Design the cover that closes a hand-held gripper's housing and holds its cameras and a Wi-Fi antenna 20 × 12 mm; y runs rearward from the finger pivots, z up from the handle's foot. The housing is 101 mm wide and 112 long, from y −18.5 to 93.5, with arcs of R130 at the ends, R180 at the sides and R41 at the corners, and a 1.2 mm wall; its rim at z 107 falls at 12 degrees to 99.5 in front, and M2.5 screws come from below at (±41.8, 11), where the cover lands at z 100.5, and at (±43.3, 61), where it lands at z 107. The main board in the housing has its top at z 105.8 and its edge 2 mm from the wall at the rear corners. A fisheye lens of 24 mm has its centre at y 27.7, z 147.4 and looks 15 degrees down; two stereo cameras at x ±38.7, y 24.8, z 122.1 look 28 degrees up through glass 10.4 mm across and 0.55 thick; their common carrier is screwed on at (±36.8, 17.4, 100.5) and (±21.5, 52.5, 129), and must stand a 10 N push on the lens; we need 800 a year, for indoor use.

The antenna sits inside, which rules out metal. PC-ABS is tough enough for a hand tool and moulds well at a 1.3 mm wall.

The shape is a low dome, 32 mm high, cut in front by a concave face that rises to 62 degrees, square to the stereo cameras' view. A tower behind it houses the fisheye under a hood. The mould's core forms the inside and a slide forms the hood's opening, which has one degree of draft. The opening's ceiling therefore runs level under a roof that rises at 20 degrees, and the wall between them would grow from 1.3 mm at the rim to about 5 mm at the opening's rear end, and sink there. A lifter in the core therefore forms a pocket in this wedge from behind, 2.4 mm high at the rear and running out 6.2 mm further forward; that leaves 1.35 mm above it and 1.3 mm below, and 2.7 mm where it runs out. The window seats face 28 degrees up, along neither pull, so they are milled afterwards. Each seat is 0.65 mm deep at its middle and would leave only 0.65 mm of wall there, and 0.1 mm at its lower edge, where the face is still curved; a pad inside brings that to 0.95 mm throughout.

Four posts take heat-set M2.5 inserts, so the cover can come off repeatedly. Four smaller bosses hold the carrier low down and again just under the fisheye, where a push on the lens acts. Six tabs inside the rim locate the cover. The rear two reach down to z 105.4, below the main board's top; at a depth of 1.85 mm they would touch its edge and might keep the cover from closing. All six are therefore 1.45 mm deep, which leaves nearly 0.4 mm to the board. From 0.1 mm above the seam they are joined to the cover's wall, because a slit of 0.1 to 0.3 mm behind the front and side tabs would be too thin for mould steel.

The part in build123d (millimetres):

```python
"""Top cover."""

import functools
import math
from build123d import *

BODY_W, BODY_L, BODY_Y = 101, 112, 37.5
BODY_END_R, BODY_SIDE_R, BODY_CORNER_R = 130, 180, 41
BODY_WALL = 1.2
RIM_Z, RIM_FRONT_Z, RIM_SLOPE, RIM_BLEND = 107, 99.5, 12, 80
POST_D = 6.6
LEDGE_Z = 96.8
FRONT_POST, REAR_POST = (41.8, 11), (43.3, 61)  # the cover's screws
COVER_WALL = 1.3
DOME_H, DOME_FULLNESS, DOME_LEAN, DOME_REAR_LEAN = 32.5, 3, 0.02, 0.43
DOME_LEVELS = (-0.3, -0.15, 0, 0.15, 0.3, 0.45, 0.58, 0.69, 0.78, 0.86, 0.92, 0.96, 0.985)
DECK_SLOPE, FACE_SLOPE, FACE_KNEE, FACE_R, CREASE_R = 11, 62, (17.8, 109), 32, 1.5
HOOD_Y, HOOD_Z, HOOD_W, HOOD_R, HOOD_CROWN, HOOD_LEAN = 24, 162.5, 32.8, 9, 1.6, 7
ROOF_SLOPE, TOWER_TAPER, TOWER_DRAFT, TOWER_BLEND = 20, 5.5, 1.5, 3.5
TOWER_BACK, TOWER_BACK_LEAN, TOWER_BACK_R = (57.3, 172), 19, 8.5
CHEEK_Z, CHEEK_POINT = 135, (15.7, 123.5)  # the hood's cheeks run out in points on the face
THROAT_Y = 33.6  # where the hood's opening meets the tower's room
OPENING_W, OPENING_TOP, OPENING_SILL, OPENING_R = 30.2, 161.2, 137.2, 7.8  # inside the rim its ceiling runs level
LENS_AT = (27.7, 147.4)
LENS_TILT = 15
LENS_D = 24
LENS_RIM = 2
STEREO_X, STEREO_AT, WINDOW_D, WINDOW_T = 38.7, (24.8, 122.1), 10.4, 0.55
WINDOW_PAD_D, WINDOW_PAD_DEPTH, WINDOW_PAD_SLOPE = 11.6, 1.6, 25  # inside the cover, it backs the window's seat
APERTURE_D = 7.5
LENS_PLAY = 0.6
CARRIER_BOSS, CARRIER_BOSS_D = (36.8, 17.4), 5  # the cameras are screwed into the cover
LUG_BOSS, LUG_Z, LUG_PILOT_L = (21.5, 52.5), 129, 6.5  # two lugs hold their carrier to the cover just under the fisheye
COVER_TABS = (30, 88, 150)  # locating tabs, degrees from the front
DRAFT = 0.6
BRIDGE_T = 2.5
CARRIER_T = 1.2
INSERT_D, INSERT_L, PILOT_D = 3.5, 4, 1.8
UP, DOWN = (Align.CENTER, Align.CENTER, Align.MIN), (Align.CENTER, Align.CENTER, Align.MAX)


def sin(degrees):
    return math.sin(math.radians(degrees))


def cos(degrees):
    return math.cos(math.radians(degrees))


def tan(degrees):
    return math.tan(math.radians(degrees))


def level(z):
    return Plane.XY.offset(z)


def both(*points):
    """Each point and its mirror image across the centre plane."""
    return [(side * x, *rest) for x, *rest in points for side in (1, -1)]


BODY_FRONT, BODY_REAR = BODY_Y - BODY_L / 2, BODY_Y + BODY_L / 2
BRIDGE_TOP = LEDGE_Z + BRIDGE_T
LENS = Plane((0, *LENS_AT), x_dir=(1, 0, 0), z_dir=(0, -cos(LENS_TILT), -sin(LENS_TILT)))
STEREO = Plane((0, *STEREO_AT), x_dir=(1, 0, 0), z_dir=(0, -sin(FACE_SLOPE), cos(FACE_SLOPE)))
HOOD_RIM = Plane((0, HOOD_Y, HOOD_Z - 2), x_dir=(1, 0, 0), z_dir=(0, cos(HOOD_LEAN), sin(HOOD_LEAN)))
THROAT = Plane((0, THROAT_Y, RIM_Z + DOME_H), x_dir=(1, 0, 0), z_dir=(0, cos(1), -sin(1)))
TOWER_REAR = Plane((0, *TOWER_BACK), x_dir=(1, 0, 0), z_dir=(0, -cos(TOWER_BACK_LEAN), -sin(TOWER_BACK_LEAN)))
FOOT_TOP = BRIDGE_TOP + CARRIER_T
COVER_SCREWS = [(*FRONT_POST, FOOT_TOP), (*REAR_POST, RIM_Z)]


def outline(points):
    """A polygon; a third number rounds that corner."""
    with BuildSketch() as sketch:
        corners = [p[:2] for p in points]
        turn = sum(a[0] * b[1] - a[1] * b[0] for a, b in zip(corners, corners[1:] + corners[:1]))
        Polygon(*(corners if turn > 0 else corners[::-1]), align=None)
        for x, y, radius in (p for p in points if len(p) == 3):
            fillet(sketch.vertices().sort_by_distance((x, y, 0))[0], radius)
    return sketch.sketch


def span(xs, ys, radius=None):
    """A rectangle between two x and two y."""
    return outline([(x, y, radius) if radius else (x, y) for x, y in ((xs[0], ys[0]), (xs[1], ys[0]), (xs[1], ys[1]), (xs[0], ys[1]))])


def sharp(sketch):
    """The corners at which a sketch's edges meet at an angle."""
    def way(edge, vertex):
        return edge.tangent_at(0 if (edge @ 0 - Vector(vertex)).length < 1e-4 else 1)
    pairs = [(v, [e for e in sketch.edges() if any(v.is_same(end) for end in e.vertices())]) for v in sketch.vertices()]
    return [v for v, edges in pairs if len(edges) == 2 and abs(way(edges[0], v).dot(way(edges[1], v))) < 0.999]


def across(profile, half_width=70):
    """A side view (y, z) drawn out along x."""
    with BuildPart() as prism:
        extrude(Plane.YZ * profile, amount=half_width, both=True)
    return prism.part


@functools.cache
def body_plan(inset=0.0):
    """The housing seen from above: end, side and corner arcs."""
    with BuildSketch() as plan:
        Rectangle(2 * BODY_W, 2 * BODY_L + 2 * BODY_Y)
        for side in (1, -1):
            with Locations((0, BODY_Y + side * (BODY_L / 2 - BODY_END_R))):
                Circle(BODY_END_R - inset, mode=Mode.INTERSECT)
            with Locations(Location((side * (BODY_W / 2 - BODY_SIDE_R), BODY_Y), 90)):
                Circle(BODY_SIDE_R - inset, mode=Mode.INTERSECT)
        fillet(sharp(plan), BODY_CORNER_R - inset)
    return plan.sketch


def under_rim():
    """All that lies below the seam between housing and cover."""
    knee = BODY_FRONT + (RIM_Z - RIM_FRONT_Z) / tan(RIM_SLOPE)
    return across(outline([(knee - 70, RIM_Z - 70 * tan(RIM_SLOPE)), (knee, RIM_Z, RIM_BLEND), (130, RIM_Z), (130, 70), (knee - 70, 70)]), 90)


def post(x, y, d=POST_D):
    """A screw post with its web to the wall."""
    out = Vector(x / BODY_W**2, (y - BODY_Y) / BODY_L**2).normalized() * 5
    with BuildSketch() as sketch:
        SlotCenterPoint((x + out.X, y + out.Y), (x, y), d)
    return sketch.sketch


@functools.cache
def dome(inset):
    """The housing's outline, drawn in toward the top and most of all at the rear."""
    ring = body_plan(inset).wire()
    start = ring.param_at_point((0, BODY_REAR - inset, 0))
    points = [ring @ ((start + k / 36) % 1) for k in range(36)]
    sections = []
    for t in DOME_LEVELS:
        full = (1 - max(t, 0) ** DOME_FULLNESS) ** (1 / DOME_FULLNESS)
        side, rear = full * (1 - DOME_LEAN * t), full * (1 - (DOME_REAR_LEAN + inset / 200) * t)
        row = [(p.X * side, BODY_Y + (p.Y - BODY_Y) * (rear if p.Y > BODY_Y else side), RIM_Z + (DOME_H - inset) * t) for p in points]
        sections.append(Wire([Edge.make_spline(row, periodic=True, parameters=list(range(37)))]))
    return Solid.make_loft(sections)


def scoop(inset):
    """The concave face that is cut from the dome's front."""
    middle, depth = (DECK_SLOPE + FACE_SLOPE) / 2, inset / cos((FACE_SLOPE - DECK_SLOPE) / 2)
    y, z = FACE_KNEE[0] + depth * sin(middle), FACE_KNEE[1] - depth * cos(middle)
    return across(outline([(y - 60, z - 60 * tan(DECK_SLOPE)), (y, z, FACE_R + inset), (y + 60 / tan(FACE_SLOPE), z + 60), (y - 60, z + 60)]))


def on_face(z):
    """The point (y, z) of the face's steep part."""
    return FACE_KNEE[0] + (z - FACE_KNEE[1]) / tan(FACE_SLOPE), z


def arch(half_top, half_foot, foot, top, radius):
    """A doorway with a crowned top and round shoulders."""
    with BuildSketch() as sketch:
        with BuildLine():
            Polyline((-half_top, top - HOOD_CROWN), (-half_foot, foot), (half_foot, foot), (half_top, top - HOOD_CROWN))
            ThreePointArc((half_top, top - HOOD_CROWN), (0, top), (-half_top, top - HOOD_CROWN))
        make_face()
        fillet(sketch.vertices().group_by(Axis.Y)[-1], radius)
    return sketch.sketch


@functools.cache
def tower(inset):
    """The camera tower, still too long at the front."""
    sections, foot = [], RIM_Z + 12
    for y in (HOOD_Y - 6, HOOD_Y + 60):
        top = HOOD_Z + (y - HOOD_Y) * tan(ROOF_SLOPE) - inset / cos(ROOF_SLOPE)
        half = HOOD_W / 2 + (y - HOOD_Y) * tan(TOWER_TAPER) - inset
        halves = [half + (HOOD_Z - HOOD_R - z) * tan(TOWER_DRAFT) for z in (top - HOOD_CROWN, foot)]
        sections.append(Plane.XZ.offset(-y) * arch(*halves, foot, top, HOOD_R - inset))
    back = TOWER_REAR.offset(inset)
    with BuildPart() as solid:
        loft(sections, ruled=True)
        split(bisect_by=back)
        fillet(solid.faces().filter_by(back).sort_by(Axis.Y)[-1].edges().sort_by(Axis.Z)[1:], TOWER_BACK_R - inset)
    return solid.part


def lens_way():
    """The lens's head passes through it, along y."""
    with BuildPart() as way:
        with Locations(Plane.XZ), Locations((0, LENS.offset(-LENS_RIM / 2).origin.Z, -HOOD_Y)):
            Cone(LENS_D / 2 + LENS_PLAY - 0.1, LENS_D / 2 + LENS_PLAY + 0.1, 12, align=DOWN)
    return way.part


def opening(inset, sill=OPENING_SILL):
    """The hood's opening, with one degree of draft; below its sill the face runs up between the cheeks."""
    sections, foot = [], RIM_Z + 17
    for y in (HOOD_Y - 10, HOOD_Y + 17):
        gap = inset + (y - HOOD_Y) * tan(1)
        sections.append(Plane.XZ.offset(-y) * arch(OPENING_W / 2 - gap, OPENING_W / 2 - gap, foot, OPENING_TOP - gap, OPENING_R - gap))
    with BuildPart() as solid:
        loft(sections, ruled=True)
        add(across(outline([on_face(foot - 1), on_face(sill), (HOOD_Y + 30, sill + 0.5), (HOOD_Y + 30, foot - 1)])), mode=Mode.SUBTRACT)
    return solid.part


def hood_pocket():
    """Cored from behind between the hood's level opening and its rising roof, where a thick wedge would sink."""
    with BuildPart() as pocket:
        add(tower(COVER_WALL + 0.05))
        split(bisect_by=THROAT.offset(0.5), keep=Keep.BOTTOM)
        split(bisect_by=level(HOOD_Z - HOOD_R))
        add(opening(-COVER_WALL), mode=Mode.SUBTRACT)
    return pocket.part


@functools.cache
def cover_room(inset):
    """The hollow under the cover, that far below its skin."""
    with BuildPart() as room:
        add(dome(inset))
        add(scoop(inset), mode=Mode.SUBTRACT)
        add(tower(inset).split(THROAT.offset((inset - COVER_WALL) / 2)))
    return room.part


def stereo_bore():
    """Seat and aperture of a stereo window, below z = 0."""
    with BuildPart() as bore:
        with Locations((0, 0, -WINDOW_T - 0.1)):
            Cylinder(WINDOW_D / 2 + 0.1, 3, align=UP)
            Cylinder(APERTURE_D / 2, WINDOW_PAD_DEPTH, align=DOWN)
    return bore.part


@functools.cache
def moulded_cover():
    """The cover as it leaves the mould, before the stereo windows are cut."""
    with BuildPart() as fittings:
        for at, z, d, height in ((FRONT_POST, FOOT_TOP, POST_D - 0.6, 9), (CARRIER_BOSS, FOOT_TOP, CARRIER_BOSS_D, 17), (LUG_BOSS, LUG_Z, CARRIER_BOSS_D, 10)):
            with Locations(level(z)), Locations(*both(at)):
                Cone(d / 2, d / 2 + height * tan(DRAFT), height, align=UP)
        for x, y in both(REAR_POST):
            extrude(level(RIM_Z) * post(x - math.copysign(0.2, -x), y), amount=22, taper=-DRAFT)
        ring = body_plan(BODY_WALL + 0.15).wire()
        start = ring.param_at_point((0, BODY_FRONT + BODY_WALL + 0.15, 0))
        for angle in (side * a for a in COVER_TABS for side in (1, -1)):
            at, along = ring @ ((start + angle / 360) % 1), ring % ((start + angle / 360) % 1)
            seam = min(RIM_Z, RIM_FRONT_Z + (at.Y - BODY_FRONT) * tan(RIM_SLOPE))
            for z, depth in ((seam - 1.6, (0.05, 1.5)), (seam + 0.1, (-1.5, 1))):  # the tab, clear of the main board, and above the seam its joint with the wall
                extrude(Plane((at.X, at.Y, z), x_dir=along) * span((-0.6, 0.6), depth), amount=22, taper=-DRAFT)
        with Locations(STEREO.offset(-WINDOW_PAD_DEPTH)), Locations(*both((STEREO_X, 0))):
            Cone(WINDOW_PAD_D / 2, WINDOW_PAD_D / 2 + 3 / tan(WINDOW_PAD_SLOPE), 3, align=UP)
        add(cover_room(COVER_WALL / 2), mode=Mode.INTERSECT)
    with BuildPart() as cover:
        add(dome(0))
        add(scoop(0), mode=Mode.SUBTRACT)
        fillet([e for e in cover.edges(Select.NEW).filter_by(GeomType.BSPLINE) if e.bounding_box().size.Z > 0.5], CREASE_R)
        add(tower(0).split(HOOD_RIM))
        fillet([e for e in cover.edges(Select.NEW) if HOOD_RIM.to_local_coords(e @ 0.5).Z > 0.01], TOWER_BLEND)
        rim = cover.faces().filter_by(HOOD_RIM).sort_by(Axis.Y)[0]
        foot = rim & Solid.make_box(10, 60, CHEEK_Z, Plane((OPENING_W / 2 - 0.5, 0, 0)))
        cheek = Solid.make_loft([foot.wire(), Vertex(CHEEK_POINT[0], *on_face(CHEEK_POINT[1])).moved(Pos(0, 0.2))])
        add([cheek, cheek.mirror(Plane.YZ)])
        add(cover_room(COVER_WALL), mode=Mode.SUBTRACT)
        add(under_rim(), mode=Mode.SUBTRACT)
        add([opening(0), lens_way(), hood_pocket()], mode=Mode.SUBTRACT)
        add(fittings.part)
        for (x, y, z), depth in zip(COVER_SCREWS, (INSERT_L + 0.9, INSERT_L + 6.5)):
            with Locations(*both((x, y, z))):
                Cone(INSERT_D / 2, INSERT_D / 2 - depth * tan(DRAFT), depth, align=UP, mode=Mode.SUBTRACT)
        with Locations(level(FOOT_TOP)), Locations(*both(CARRIER_BOSS)):
            Cone(PILOT_D / 2, PILOT_D / 2 - 0.11, 10, align=UP, mode=Mode.SUBTRACT)
        with Locations(level(LUG_Z)), Locations(*both(LUG_BOSS)):
            Cone(PILOT_D / 2, PILOT_D / 2 - LUG_PILOT_L * tan(DRAFT), LUG_PILOT_L, align=UP, mode=Mode.SUBTRACT)
    return cover.part


with BuildPart() as cover:
    add(moulded_cover())
    with Locations(STEREO), Locations(*both((STEREO_X, 0))):
        add(stereo_bore(), mode=Mode.SUBTRACT)

result = cover.part
```
